An 8.5 kg battery slides sideways into a robot's pod on two of these rails, which must steer it onto its plug and then carry it through 3 g jolts, 125 N each. The rail stands on a flat seat 25 mm wide, with M5 threads 35 mm to each side of the middle; measured from there, the battery's groove is 16.3 mm wide (from the seat's centre line 7.8 mm toward the other rail and 8.5 mm away from it) and 8 mm deep with its roof 66 mm above the seat. The way in is over a sill 54 mm high, a thin lip whose inner face is 105.5 mm out, with open space in front of it from 81 mm, and a cover closes the opening at 111 mm. It should work dry and dusty, without grease, for 100 rails a year.

Acetal slides on a plastic case without grease, so it suits a dusty pod. The rail is 15 mm wide and 66 mm high: it fills the groove with 1.3 mm to spare, and the battery's weight rides on its top. Only 0.3 mm of that play is on the side toward the other rail, and there the two rails steer the battery.

The outer end reaches 108 mm out, over the sill, so the battery finds the rail while it is still in the user's hands. Its top drops 6 mm over 19 mm as a ramp, down to a rounded nose. Its underside slopes up from the foot and passes just above the lip.

Two M5 screws go down through deep counterbores and clamp only the bottom 5 mm, so short screws do and their heads lie far below the sliding face. Windows between and beyond the screw columns take out material that carries little.

The outline is milled from plate planed to 15 mm, as extruded plate comes thicker and can jam in the groove; then the piece is stood on edge and counterbored. It needs no finish.

The part in CadQuery (millimetres):

```python
"""Battery rail, drawn on its side: from the middle of the seat, x runs out toward the sill, y up and z across.
It runs in a groove of the battery. Its ramp reaches over the sill."""

import cadquery as cq

CLEAR = {3: 3.4, 4: 4.5, 5: 5.5, 6: 6.6, 8: 9, 10: 11}  # clearance holes
SKIN = 2
POD_FLOOR = 256
TIE_T = 16
FLOOR_TIE = (90, POD_FLOOR + SKIN + TIE_T / 2)
PACK_Z = 332
GUIDE_W = 15
GUIDE_REACH = (-50, 110)
GUIDE_SEAT = 5
GUIDE_SCREWS = (-35, 35)
GROOVE = 8
GUIDE_H = PACK_Z + GROOVE - FLOOR_TIE[1] - TIE_T / 2


def box(x0, x1, y0, y1):
    return [(x0, y0), (x0, y1), (x1, y1), (x1, y0)]


def shape(points, r):
    """A sketch of a straight-sided outline with round corners."""
    return cq.Sketch().polygon([*points, points[0]]).vertices().fillet(r)


back, tip = GUIDE_REACH
outline = [(back, 0), (back, GUIDE_H), (tip - 22, GUIDE_H), (tip, GUIDE_H - 7), (48, 0)]
window = box(-26, 26, 8, GUIDE_H - 8)
ramp_window = [(44, 8), (44, GUIDE_H - 8), (97, GUIDE_H - 8)]

pockets = (
    cq.Workplane("XY")
    .placeSketch(shape(window, 5.5), shape(ramp_window, 5.5))
    .extrude(GUIDE_W / 2, both=True)
)

result = (
    cq.Workplane("XY")
    .placeSketch(shape(outline, 2))
    .extrude(GUIDE_W / 2, both=True)
    .cut(pockets)
    .copyWorkplane(cq.Workplane("ZX", origin=(0, GUIDE_H, 0)))
    .pushPoints([(0, x) for x in GUIDE_SCREWS])
    .cboreHole(CLEAR[5], 2 * 5 - 0.5, GUIDE_H - GUIDE_SEAT)
)
```
